Inside a sealed round canister, power electronics are screwed to a flat metal plate. Air carries off too little heat. Design the piece that leads it from the plate to the canister's wall, which the sea cools.

- Canister bore: 140 mm.
- The plate is 100 mm wide and 4 mm thick. Its back face lies 42 mm from the canister's axis and faces the wall.
- Two M4 × 10 screws come through the plate, 40 mm either side of its centre line.
- A soft pad, squeezed to 2 mm, fills the gap to the wall. Plate, piece and pad slide in together.
- Heat: about 45 W at each of two places on the plate.
- Dry air.
- 12 a year.

The space between a flat plate and a round wall is a segment, so the block has that section: flat on the plate, and curved to a 68 mm radius, which leaves an even 2 mm for the pad. An even gap matters because the pad conducts far worse than metal.

Aluminium 5052 conducts well and can be laser-cut in this shape from 20 mm plate, without milling a curve. The block is as wide as the electronics' plate, 100 mm, and 26 mm high in the middle. Through 100 × 20 mm of metal, 45 W costs about 4 °C over that height.

The flat is a laser-cut edge too, rough and a little out of square. Laid on the plate dry, with a mean gap of 0.1 mm of air, it would cost about 87 °C at 45 W. So before the block is screwed on, its flat is rubbed true and thinly coated with thermal paste: 0.1 mm of paste, at 1 W/m K, costs about 2 °C. The flat is cut 0.3 mm over size and rubbed down to the size in the model, so that the rubbing doesn't widen the pad's gap.

The two M4 holes are tapped 7 mm deep for the 6 mm of screw that comes through. At 40 mm from the centre the block is still 13 mm high, so the drill doesn't break out into the pad.

The model, in OpenSCAD:

```openscad
// Heat block.

$fn = 96;

PITCH = [[3, 0.5], [4, 0.7], [5, 0.8], [6, 1], [8, 1.25], [10, 1.5], [12, 1.75], [16, 2], [24, 3]];  // ISO 261
BARREL_D = 190;
BARREL_WALL = 25;
CHASSIS = [100, 490];
CHASSIS_T = 4;
CHASSIS_AT = 38;
HEAT_T = 20;
HEAT_SCREW = 40;
GAP_PAD = 2;
UPRIGHT = [90, 0, 0];
eps = 0.01;

module drill(d, depth) {
    translate([0, 0, -depth])
        cylinder(d = d, h = depth + eps);
}

module drill_blind(d, depth) {
    point = d / 2 / tan(59);
    rotate_extrude()
        polygon([[0, eps], [0, -depth - point], [d / 2, -depth], [d / 2, eps]]);
}

module tap_blind(d, depth) {
    pitch = lookup(d, PITCH);
    drill_blind(round((d - pitch + 0.01) * 10) / 10, depth + 3 * pitch);
    drill(d, depth);
}

BARREL_BORE = BARREL_D - 2 * BARREL_WALL;

// What lies between the chassis and a circle about the canister's axis.
module behind_chassis(r) {
    intersection() {
        circle(r, $fn = 360);
        translate([-CHASSIS[0] / 2, CHASSIS_AT + CHASSIS_T])
            square([CHASSIS[0], r]);
    }
}

// leads the power stage's heat from the chassis into the canister's wall
module block() {
    difference() {
        // The flat is cut 0.3 over, rubbed true to this size, and thinly coated with thermal paste before the block is screwed on
        linear_extrude(HEAT_T)
            behind_chassis(BARREL_BORE / 2 - GAP_PAD);
        for (s = [-1, 1])
            translate([s * HEAT_SCREW, CHASSIS_AT + CHASSIS_T, HEAT_T / 2])
                rotate(UPRIGHT)
                    tap_blind(4, 7);
    }
}

block();
```
